This is the load-carrying shin of an above-knee prosthesis. All positions are from the knee axis.

- Knee: a 22 mm axle, held at both ends over 65.6 mm. A head 50 mm wide turns between the cheeks with a 1 mm washer each side. With it turns a ball-shaped cover of 28 mm radius, centred on the axis.
- Damper: a 12 mm axle 184 mm below. The damper is 43 mm wide, but only 24 mm at this axle, swings 13° and goes in from behind and above. It pulls the two axles apart with 10 kN.
- Shin tube: 34 mm outside, 4 mm ahead, its end 214 mm below, gripped over 40 mm and removable.
- Full bend: two pads, 17 mm off centre, press forward 27.3 mm ahead and 22.4 mm below; 6.7 kN in all.
- Full extension: two lugs press down 33.5 mm ahead, 14.5 mm off centre; 5.1 kN in all. They need 3 mm rubber bumpers.
- A circuit carrier on the front wall, 74 mm below, on two screws 54 mm apart.
- Small parts: a 6 mm angle probe that faces a magnet in the head, 15 mm below and 4.7 mm to the right; a 5 mm battery socket in the left cheek, 18.7 mm ahead; a side cap over each end of the knee axle, with a 3 mm peg 24 mm ahead; an M8 x 0.75 charging socket in a 23 x 29 mm panel on the back, 188 mm below; a 12 x 8 mm strain gauge on the front wall, 130 mm below; on each side wall a 10 mm cable clip, 86 mm below, and two 6.5 mm cable sockets, 46 and 54 mm below.
- Room at the calf: 80 mm wide, 60 mm to the rear.
- Rain and sweat. 6,000 a year; no laminating.

The damper's 10 kN runs as tension from the knee axle to the lower pivot, past an open back. A hollow one-piece body carries that without joints, so it is an A356 casting from a permanent die, with a sand core for the inside. It is painted against sweat.

The general wall is 2.6 mm. Along the open rim under the knee it grows to over 4 mm, since there the tension runs close to the open edge. An 11 mm wide rib under each pivot boss passes load to the floor.

An angle-shaped bridge joins the cheeks. Its 4 mm web takes the bend pads, with a gusset behind each at 22.5 mm below the axis, in line with the push. Its shelf carries two cups for the bumpers; the cup rims are the hard stop.

The tube meets a 3 mm collar and is gripped by a clamp with a 2 mm slit and two M5 screws. Bores, stops and clamp are machined after casting.

The model, in build123d:

```python
"""Frame."""

import math
from bisect import bisect
from functools import cache
from itertools import accumulate
from build123d import *

KNEE_RANGE = 130
EYE = (-25, 1.5)  # rod eye from the knee axis, x and z
PIVOT_Z = -184  # lower damper pivot from the knee axis
TUBE_X = 4  # shin tube ahead of the knee axis
FRAME_ROWS = [(-254, -25, 25.5, 21, 4, 2.2, 2.1), (-228, -27, 29, 23, 4, 2.2, 2.1), (-212, -31.5, 30.5, 25.5, 3, 2.5, 2.2),
              (-186, -43, 34, 30, 1, 3, 2.2), (-155, -52, 38, 33, -1, 3.1, 2.3), (-125, -57, 41, 35, -3, 3.2, 2.4),
              (-90, -56, 43.5, 34.5, -2, 3.2, 2.5), (-52, -54, 44.5, 32.5, 0, 3.2, 2.7), (-15, -52, 47.5, 31.5, 0, 3.2, 3.1),
              (20, -52, 47, 31.5, 0, 3.2, 3.2)]
FRAME_WALL = 2.6
FRAME_END = FRAME_ROWS[0][0]
FRAME_TOP = FRAME_ROWS[-1][0]
FRAME_RIM = [(-60, -112), (-47, -99), (-36, -79), (-16.5, -52), (-8.8, -31), (-11.3, -19), (-15, -9), (-17.5, 0), (-12.5, 12.5), (0, 17.5), (22, 16.5), (40, 11.5), (52, 6)]
FRAME_EDGE_R = 2
RIM_ROWS, RIM_FADE = [(-88, 33, -36), (-62, 28.4, -14), (-44, 26.6, 4), (-32, 26.2, 1), (-8, 26.2, 0)], 30
CHEEK_IN = 26.1
CHEEK_OUT = 32
CHEEK_BOSS_R = 16
AXLE_SEAT, AXLE_SEAT_D = 32.8, 24  # raised seats of the axle's flange and ring, under which the side caps catch
BRIDGE_TOP, BRIDGE_BOTTOM, BRIDGE_WEB, BRIDGE_SHELF = -5, -27, 4, 3.5  # an angle from cheek to cheek takes both end stops
GUSSET_Y, GUSSET_Z, GUSSET_T = 11, -22.5, 4  # behind each flexion stop a gusset ties the bridge's web to the front wall
PROBE_Z = -15
PROBE_D = 6
CELL_JACK_X = 18.7
CELL_JACK_D = 5
CLIP_X = -24
CLIP_Y = 30
CLIP_Z = -86
CLIP_W = 10
JACK_X, JACK_Y, JACK_Z, JACK_D, JACK_L = 8, 27, (-46, -54), 6.5, 13  # two sealed sockets on each side wall face the open back
GAUGE_X, GAUGE_Z, GAUGE_W, GAUGE_L = 36.7, -130, 8, 12  # strain gauge on the front wall
PIVOT_BOSS_D, PIVOT_BOSS_IN, PIVOT_BOSS_OUT, PIVOT_SEAT_D = 19, 13, 27.5, 14.5
PIVOT_RIB_Y, PIVOT_RIB_W = (15, 18.5), 11  # a rib props each pivot boss on the frame's floor: its edge at the boss and at the floor
CLAMP_TOP, CLAMP_SLIT, FRAME_FLOOR = -214, 2, -218  # the tube goes 40 in
TUBE_STOP_D, TUBE_STOP_BORE, TUBE_STOP_H = 39, 30, 3  # a collar over the clamp takes the tube's end
SLIT_SAW, SLIT_SAW_D = (-42, -240), 80  # where the saw for the clamp's slit stops, x and z
CLAMP_X, CLAMP_SCREW_Z, CLAMP_SEAT_Y = -18.5, (-243, -225), -7
GATE_X = -56.6
PANEL_SEAT = (-43.6, -185, -21)  # x, z and tilt of the pad for the charging socket
PANEL_W = 23
PANEL_H = 29
PANEL_R = 9
PAD_T = 4
SOCKET_AT = -3
SOCKET_D = 8
PEG_AT = 8
PEG_D = 3
HEAD_W = 50
EAR_R = 10.5
NOSE_UNDER = -3
BEARING_L = 16
AXLE_D = 22
PRESS = 0.02
BEARING_IN = HEAD_W / 2 - 0.3 - BEARING_L
MAGNET_L = 8
MAGNET_Y = MAGNET_L / 2 - BEARING_IN  # it lies against the right bearing
CAP_R = 14.4
CAP_TIP_X = 22.5
CAP_TIP_R = 5
CAP_PEG_X = 24
BALL_R = 28
STOP_SHIFT = 3
BUMPER_D, BUMPER_H, BUMPER_Y, BUMPER_SQUEEZE, ANVIL_D = 8, 3, 14.5, 0.6, 12  # each bumper lies in a cup whose rim is the hard stop
STOP_X = (EYE[0] - STOP_SHIFT) * math.cos(math.radians(KNEE_RANGE)) - EYE[1] * math.sin(math.radians(KNEE_RANGE)) + EAR_R
BUMPER_X, BUMPER_Z, ANVIL_Z = STOP_X + ANVIL_D / 2 + 0.2, NOSE_UNDER - BUMPER_H, NOSE_UNDER - BUMPER_SQUEEZE
PIVOT_D = 12
MAIN_BOARD_X = 35.5
MAIN_BOARD_Z = -74
MAIN_SCREW_PITCH = 54
TUBE_D = 34


def outline(x0, z0, x1, z1, y0, y1, mid, n0, n1):
    """A rounded section that spans from (x0, z0) to (x1, z1) and from y0 to y1. n: 2 is an ellipse, 4 is squarish."""
    a, b = Vector(x0, 0, z0), Vector(x1, 0, z1)
    centre, across, edges = a + (b - a) * mid + Vector(0, (y0 + y1) / 2, 0), Vector(0, (y1 - y0) / 2, 0), []
    for reach, n in (((a - b) * mid, n0), ((b - a) * (1 - mid), n1)):
        turns = [(math.cos(k * math.pi / 120), math.sin(k * math.pi / 120)) for k in range(121)]
        fine = [centre + (across * c + reach * s) / (abs(c) ** n + abs(s) ** n) ** (1 / n) for c, s in turns]
        run = [0, *accumulate((q - p).length for p, q in zip(fine, fine[1:]))]
        spots = [(bisect(run, s := run[-1] * k / 12) - 1, s) for k in range(1, 12)]
        points = [fine[0], *(fine[i] + (fine[i + 1] - fine[i]) * ((s - run[i]) / (run[i + 1] - run[i])) for i, s in spots), fine[-1]]
        way = reach.normalized() * (run[-1] / 12)
        edges.append(Edge.make_spline(points, [way, -way], parameters=list(range(13)), scale=False))
    return Wire(edges)


def even(rows, count):
    """Rows at even steps, on smooth curves through the given ones."""
    steps = [max(math.dist(a[:2], b[:2]), math.dist(a[2:4], b[2:4]), abs(a[4] - b[4]), abs(a[5] - b[5])) for a, b in zip(rows, rows[1:])]
    rates = [[(v - u) / h for u, v in zip(a, b)] for a, b, h in zip(rows, rows[1:], steps)]
    slopes = [rates[0], *([2 * p * q / (p + q) if p * q > 0 else 0 for p, q in zip(a, b)] for a, b in zip(rates, rates[1:])), rates[-1]]
    out = []
    for i in range(count):
        s, k = i * sum(steps) / (count - 1), 0
        while k < len(steps) - 1 and s > steps[k]:
            s, k = s - steps[k], k + 1
        t, h = s / steps[k], steps[k]
        out.append([(1 + 2 * t) * (1 - t) ** 2 * a + t * (1 - t) ** 2 * h * p + t * t * (3 - 2 * t) * b + t * t * (t - 1) * h * q
                    for a, b, p, q in zip(rows[k], rows[k + 1], slopes[k], slopes[k + 1])])
    return out


def inset(rows, wall):
    """The same rows, one wall further in."""
    out = []
    for k, (x0, z0, x1, z1, y0, y1, mid, n0, n1) in enumerate(rows):
        before, after, span = rows[max(k - 1, 0)], rows[min(k + 1, len(rows) - 1)], math.hypot(x1 - x0, z1 - z0)
        u, v = (x1 - x0) / span, (z1 - z0) / span
        ways = [(after[i] - before[i], after[i + 1] - before[i + 1]) for i in (0, 2)]
        a, b = (wall * math.hypot(dx, dz) / abs(dx * v - dz * u) for dx, dz in ways)
        run = (math.hypot(*ways[0]) + math.hypot(*ways[1])) / 2
        c, d = (wall * math.hypot(1, (after[i] - before[i]) / run) for i in (4, 5))
        out.append((x0 + u * a, z0 + v * a, x1 - u * b, z1 - v * b, y0 + c, y1 - d, (mid * span - a) / (span - a - b), n0, n1))
    return out


def lofted(rows):
    return Solid.make_loft([outline(*row) for row in rows])


def shin_body(rows, wall):
    """The smooth body of the frame, one wall further in."""
    return lofted(inset(even([(back, z, front, z, -half, half, (mid - back) / (front - back), *n) for z, back, front, half, mid, *n in rows], 22), wall))


def zone(curve, *corners):
    """All that lies, seen from the side, between a smooth line and some corners."""
    with BuildPart() as part:
        with BuildSketch(Plane.XZ.offset(-70)):
            with BuildLine():
                Spline(*curve)
                Polyline(curve[-1], *corners, curve[0])
            make_face()
        extrude(amount=140)
    return part.part


def teardrop(radius, tip_x, tip_r):
    """A circle drawn out to a smaller one."""
    lean = math.asin((radius - tip_r) / tip_x)
    s, c = math.sin(lean), math.cos(lean)
    with BuildSketch() as sketch:
        with BuildLine():
            big = ThreePointArc((radius * s, radius * c), (-radius, 0), (radius * s, -radius * c))
            small = ThreePointArc((tip_x + tip_r * s, -tip_r * c), (tip_x + tip_r, 0), (tip_x + tip_r * s, tip_r * c))
            Line(big @ 1, small @ 0)
            Line(small @ 1, big @ 0)
        make_face()
    return sketch.sketch


def side_plane(side, y, z=0):
    """A plane at the left (1) or right (-1) of the leg that faces outward; its x points to the toes."""
    return Plane((0, side * y, z), x_dir=(1, 0, 0), z_dir=(0, side, 0))


def back_plane(x, z, tilt):
    """A plane on the back of the shin that faces outward; its x runs across the leg."""
    return Plane((x, 0, z), x_dir=(0, -1, 0), z_dir=(-math.cos(math.radians(tilt)), 0, math.sin(math.radians(tilt))))


def turned(profile):
    """A solid of revolution about z from its radii and heights."""
    with BuildPart() as part:
        with BuildSketch(Plane.XZ):
            Polygon(*profile, align=None)
        revolve(axis=Axis.Z)
    return part.part


def ring(outer, bore, height):
    return turned([(bore / 2, 0), (outer / 2, 0), (outer / 2, height), (bore / 2, height)])


def drilling(at, along, *steps, point=118, lead=0):
    """The room that drills and taps clear from a point: (diameter, depth) for each, the last with its point. lead: chamfer at the mouth."""
    profile, depth = [(0, -1), (steps[0][0] / 2 + lead, -1), (steps[0][0] / 2 + lead, 0)], lead
    for d, end in steps:
        profile += [(d / 2, depth), (d / 2, end)]
        depth = end
    profile.append((0, depth + steps[-1][0] / 2 / math.tan(math.radians(point / 2))))
    return Plane(at, z_dir=along) * turned(list(dict.fromkeys(profile)))


UP = Align.CENTER, Align.CENTER, Align.MIN
DOWN = Align.CENTER, Align.CENTER, Align.MAX
SIDES = 1, -1


def frame_bosses(stock):
    """What stands on the inner wall: cheek bosses, the thick rim, the pivot's ribs, the bridge with its cups and gussets, the tube's stop, and the seats of pivot, board, gauge, clips and sockets."""
    with BuildPart() as bosses:
        with Locations(*(side_plane(side, CHEEK_IN - stock) for side in SIDES)):
            Cylinder(CHEEK_BOSS_R, 10, align=UP)
        with BuildPart():
            for z, y, x in RIM_ROWS:
                with BuildSketch(Plane.XY.offset(z)):
                    Polygon((-50, y), (x, y), (x + RIM_FADE, y + 8), (-50, y + 8), align=None)
            loft(ruled=True)
            mirror(about=Plane.XZ)
        with Locations(*(side_plane(side, PIVOT_BOSS_IN, PIVOT_Z) for side in SIDES)):
            Cylinder(PIVOT_BOSS_D / 2, 24, align=UP)
        with BuildPart():
            with BuildSketch(Plane.YZ):
                top = PIVOT_Z - PIVOT_D / 2 - 1
                Polygon((PIVOT_RIB_Y[0], top), (PIVOT_RIB_Y[1], FRAME_FLOOR), (CHEEK_OUT, FRAME_FLOOR), (CHEEK_OUT, top), align=None)
            extrude(amount=PIVOT_RIB_W / 2, both=True)
            mirror(about=Plane.XZ)
        with BuildPart():
            with BuildSketch(Plane.XZ) as bridge:
                web, shelf = STOP_X + BRIDGE_WEB, BRIDGE_TOP - BRIDGE_SHELF
                Polygon((STOP_X, BRIDGE_TOP), (STOP_X, BRIDGE_BOTTOM), (web, BRIDGE_BOTTOM), (web, shelf), (52, shelf), (52, BRIDGE_TOP), align=None)
                fillet(bridge.vertices(), 1.5)
            extrude(amount=CHEEK_OUT, both=True)
            with Locations(*(side_plane(side, GUSSET_Y, GUSSET_Z) for side in SIDES)), Locations((web, 0)):
                Box(52 - web, GUSSET_T, CHEEK_OUT - GUSSET_Y, align=(Align.MIN, Align.CENTER, Align.MIN))
            with Locations((BUMPER_X, 0, ANVIL_Z + stock)), GridLocations(0, 2 * BUMPER_Y, 1, 2):
                Cylinder(ANVIL_D / 2, BRIDGE_SHELF + stock, align=DOWN)
            Sphere(BALL_R + 1.2, rotation=(90, 0, 0), mode=Mode.SUBTRACT)  # room for the ball cover
        with Locations((TUBE_X, 0, CLAMP_TOP + TUBE_STOP_H)):
            Cylinder(TUBE_STOP_D / 2, CLAMP_TOP + TUBE_STOP_H - FRAME_FLOOR + 1, align=DOWN)
        with Locations((GAUGE_X, 0, GAUGE_Z)):
            Box(10, GAUGE_W + 1, GAUGE_L + 1, align=(Align.MIN, Align.CENTER, Align.CENTER))
        with Locations(*(side_plane(side, CLIP_Y, CLIP_Z) for side in SIDES)), Locations((CLIP_X, 0)):
            Box(CLIP_W + 0.5, CLIP_W + 0.5, 6, align=UP)
        with Locations(*(side_plane(side, JACK_Y, sum(JACK_Z) / 2) for side in SIDES)), Locations((JACK_X + JACK_L / 2, 0)):
            Box(JACK_L, JACK_Z[0] - JACK_Z[1] + JACK_D, 6, align=UP)
        with Locations(Plane.YZ.offset(MAIN_BOARD_X)), Locations((0, MAIN_BOARD_Z)), GridLocations(0, MAIN_SCREW_PITCH, 1, 2):
            Cylinder(4, 15, align=UP)
        with Locations(back_plane(*PANEL_SEAT).offset(-PAD_T)), Locations((0, SOCKET_AT)):
            Cylinder(7.5, 10, align=UP)
    return bosses.part


def frame_room(stock=0):
    with BuildPart() as room:
        add(shin_body([*FRAME_ROWS, (FRAME_TOP + 12, *FRAME_ROWS[-1][1:])], FRAME_WALL))
        split(bisect_by=Plane.XY.offset(FRAME_FLOOR))
        fillet(room.faces().filter_by(Plane.XY).sort_by(Axis.Z)[0].edges(), 2)
        add(frame_bosses(stock), mode=Mode.SUBTRACT)
    return room.part


def frame_outside(stock=0):
    """The frame's skin, with flat pads for the side caps and the panel; stock is left on those that are milled."""
    with BuildPart() as frame:
        add(shin_body(FRAME_ROWS, 0))
        fillet(frame.faces().filter_by(Plane.XY).sort_by(Axis.Z)[0].edges(), FRAME_EDGE_R)
        for side in SIDES:
            with BuildSketch(side_plane(side, AXLE_SEAT + stock)):
                add(teardrop(CAP_R + 0.4, CAP_TIP_X, CAP_TIP_R + 0.4))
            extrude(amount=-7 - stock, taper=-3)
        with BuildSketch(back_plane(*PANEL_SEAT)):
            RectangleRounded(PANEL_W, PANEL_H, PANEL_R)
        extrude(amount=-2.5)
    return frame.part


def frame_rim():
    return zone(FRAME_RIM, (70, 45), (-80, 45), (-80, -112))


@cache
def make_frame():
    panel = back_plane(*PANEL_SEAT)
    with BuildPart() as frame:
        add(frame_outside())
        add(frame_room(), mode=Mode.SUBTRACT)
        add(frame_rim(), mode=Mode.SUBTRACT)
        split(bisect_by=Plane.YZ.offset(GATE_X))
        with BuildSketch(panel):
            RectangleRounded(PANEL_W, PANEL_H, PANEL_R)
        extrude(amount=3, mode=Mode.SUBTRACT)
        with Locations(*(side_plane(side, CHEEK_OUT) for side in SIDES)):
            add(ring(2 * (CAP_TIP_X + CAP_TIP_R + 2), AXLE_SEAT_D, 2), mode=Mode.SUBTRACT)
        Cylinder((AXLE_D - PRESS) / 2, 2 * AXLE_SEAT + 2, rotation=(90, 0, 0), mode=Mode.SUBTRACT)
        clamp = CLAMP_TOP - FRAME_END
        add(drilling((TUBE_X, 0, FRAME_END), (0, 0, 1), (TUBE_D, clamp), (TUBE_STOP_BORE, clamp + TUBE_STOP_H + 1), point=180, lead=0.6), mode=Mode.SUBTRACT)
        with BuildSketch(Plane.XZ), Locations((SLIT_SAW[0], SLIT_SAW[1] - 20)):
            SlotCenterToCenter(40, SLIT_SAW_D, rotation=90)
        extrude(amount=CLAMP_SLIT / 2, both=True, mode=Mode.SUBTRACT)
        holes = [drilling((CLAMP_X, -26, z), (0, 1, 0), (9, 26 + CLAMP_SEAT_Y), (5.5, 26), (5, 52)) for z in CLAMP_SCREW_Z]
        holes.append(drilling((CELL_JACK_X, CHEEK_OUT, 0), (0, -1, 0), (CELL_JACK_D + 0.1, 8)))
        holes.append(drilling((STOP_X, MAGNET_Y, PROBE_Z), (1, 0, 0), (PROBE_D + 0.1, BRIDGE_WEB + 1)))
        holes += [drilling(panel.from_local_coords((0, at)), -panel.z_dir, (d, PAD_T + 1)) for at, d in ((SOCKET_AT, SOCKET_D), (PEG_AT, PEG_D))]
        for side in SIDES:
            inward = 0, -side, 0
            holes.append(drilling((0, side * AXLE_SEAT, 0), inward, (AXLE_D - PRESS, 1), point=180, lead=0.3))
            holes.append(drilling((CAP_PEG_X, side * CHEEK_OUT, 0), inward, (PEG_D, 7)))
            holes.append(drilling((0, side * (PIVOT_BOSS_OUT + 3), PIVOT_Z), inward, (PIVOT_SEAT_D, 3), (PIVOT_D, 20)))
            holes.append(drilling((0, side * PIVOT_BOSS_OUT, PIVOT_Z), inward, (PIVOT_D, 1), point=180, lead=0.3))
            holes.append(drilling((BUMPER_X, side * BUMPER_Y, ANVIL_Z), (0, 0, -1), (BUMPER_D + 0.5, ANVIL_Z - BUMPER_Z), point=180))
            holes.append(drilling((MAIN_BOARD_X, 0, MAIN_BOARD_Z + side * MAIN_SCREW_PITCH / 2), (1, 0, 0), (2.5, 4.5), (2.05, 5.3), point=140))
        for hole in holes:
            add(hole, mode=Mode.SUBTRACT)
    return frame.part


result = make_frame()
```
